Each of a robot arm's two joints has a grease-filled reducer that is reached through a round opening. A lid must close it, keep the grease in, and come off for service every few years.

Measured from the bottom of the pocket around the opening, on the joint's axis:
- pocket 54.4 mm across and 3 mm deep; the lid may not stand above it
- opening 36 mm across, widened to 39.9 mm for the first 1.15 mm, where a 36 × 1.5 mm O-ring lies
- four M3 threads on a 45 mm circle
- at least 15 mm of free depth inside

One joint opens upward and the other downward, so grease may rest on the lid. There is no pressure beyond that. With the lid flush in its pocket, no tool can get under its edge. We need 2,000 a year.

A flush, round lid with a seal under it is a turned part. I use 6061 bar and make the disc 54 mm across and 3 mm thick, to fill the pocket.

Its flat underside presses the O-ring from 1.5 to 1.15 mm, a squeeze of 23%, which seals in either position. A spigot 35.94 mm across and 4 mm long enters the opening. It centres the lid and backs the O-ring from inside, so the ring can't slip into the grease. A 0.5 mm chamfer leads it in.

Four countersunk M3 screws keep the top flat. Grease and a tight spigot will hold the lid in place, and there is no edge to lever on. So two M3 threads go right through it on a 47 mm circle, over the solid floor of the pocket. Two of the lid's own screws, turned into them, jack it out.

The model, in OpenSCAD:

```openscad
// Joint lid.

$fn = 96;

LID_D = 54;
LID_T = 3;
LID_BORE = 36;
LID_CIRCLE = 45;
CLEARANCE = 3.4;  // M3
SUNK_HEAD = 6.72;
JACK_D = 3;
mouth = 0.01;

// Places children on a bolt circle.
module circle_of(d, count, z, first = 0) {
    for (k = [0 : count - 1])
        rotate([0, 0, first + k * 360 / count])
            translate([d / 2, 0, z])
                children();
}

module countersunk(d, head, depth) {
    r = d / 2;
    rotate_extrude()
        polygon([
            [0, mouth],
            [head / 2 + mouth, mouth],
            [r, r - head / 2],
            [r, -depth - mouth],
            [0, -depth - mouth]
        ]);
}

module tapped(d, depth) {
    translate([0, 0, -depth - mouth])
        cylinder(d = d, h = depth + 2 * mouth);
}

module lid_profile() {
    polygon([
        [0, -4],
        [LID_BORE / 2 - 0.53, -4],
        [LID_BORE / 2 - 0.03, -3.5],
        [LID_BORE / 2 - 0.03, 0],
        [LID_D / 2, 0],
        [LID_D / 2, LID_T - 0.3],
        [LID_D / 2 - 0.3, LID_T],
        [0, LID_T]
    ]);
}

difference() {
    rotate_extrude($fn = 192)
        lid_profile();

    circle_of(LID_CIRCLE, 4, LID_T, 45)
        countersunk(CLEARANCE, SUNK_HEAD, LID_T);

    // two of its screws jack it out
    circle_of(LID_CIRCLE + 2, 2, LID_T)
        tapped(JACK_D, LID_T);
}
```
